In a quarter-turn water valve this part opens or blocks the passage, held only by two PTFE seats with 15 mm bores, whose hollow faces fit a 25 mm sphere from 8 to 10 mm either side of its centre along the pipe. A stem above turns it through 90° with up to 5 N·m by a tang 4.5 mm thick and 10 mm long, whose lower end is 9.8 mm above the centre and which lies across the pipe when the valve is open. When shut, 69 bar must be able to push it against the downstream seat; the chamber round it is 27 mm across, and 50,000 are needed a year.

The seats need a true, smooth sphere, so the ball is turned from 304 bar, slotted, ground and polished to 25 mm. A 15 mm bore matches the seats.

The ends are cut to 19 mm overall. Shut, the solid side still overlaps each seat's bore by about 11°. The edges where the ends meet the sphere are rounded to 0.8 mm, so that they do not shave the PTFE.

The slot runs across the bore. Shut, it lies along the pipe, and the ball can slide on the tang towards the downstream seat. It is 4.6 mm wide, 0.1 more than the tang, and its floor at 9.6 mm clears the tang by 0.2 and leaves 2.1 mm of metal over the bore.

The tang engages by 1.4 mm at its ends and 2.5 in the middle. At 5 N·m that gives a peak of about 160 MPa, below the 205 at which 304 yields.

CAD program (FreeCAD, mm):

```python
"""Ball."""

import math

import FreeCAD as App
import Part
from FreeCAD import Vector

BALL_D = 25
BALL_L = 19
BALL_EDGE_R = 0.8
PORT_D = 15
SLOT_W, SLOT_Z = 4.6, 9.6  # the slot lies across the bore, so that the shut ball floats downstream

# centre of the edge rounding, and the point where it meets the sphere
edge_x = BALL_L / 2 - BALL_EDGE_R
edge_y = math.sqrt((BALL_D / 2 - BALL_EDGE_R) ** 2 - edge_x**2)
scale = BALL_D / (BALL_D - 2 * BALL_EDGE_R)
tangent_x, tangent_y = edge_x * scale, edge_y * scale

# point halfway along the edge rounding
half_angle = math.atan2(edge_y, edge_x) / 2
mid_x = edge_x + BALL_EDGE_R * math.cos(half_angle)
mid_y = edge_y + BALL_EDGE_R * math.sin(half_angle)

bore_left = Vector(-BALL_L / 2, PORT_D / 2, 0)
bore_right = Vector(BALL_L / 2, PORT_D / 2, 0)
end_right = Vector(BALL_L / 2, edge_y, 0)
tangent_right = Vector(tangent_x, tangent_y, 0)
tangent_left = Vector(-tangent_x, tangent_y, 0)
end_left = Vector(-BALL_L / 2, edge_y, 0)

profile = Part.Wire([
    Part.LineSegment(bore_left, bore_right).toShape(),
    Part.LineSegment(bore_right, end_right).toShape(),
    Part.Arc(end_right, Vector(mid_x, mid_y, 0), tangent_right).toShape(),
    Part.Arc(tangent_right, Vector(0, BALL_D / 2, 0), tangent_left).toShape(),
    Part.Arc(tangent_left, Vector(-mid_x, mid_y, 0), end_left).toShape(),
    Part.LineSegment(end_left, bore_left).toShape(),
])
ball = Part.Face(profile).revolve(Vector(0, 0, 0), Vector(1, 0, 0), 360)

slot = Part.makeBox(SLOT_W, BALL_D, BALL_D / 2, Vector(-SLOT_W / 2, -BALL_D / 2, SLOT_Z))

result = ball.cut(slot)
Part.show(result)
```
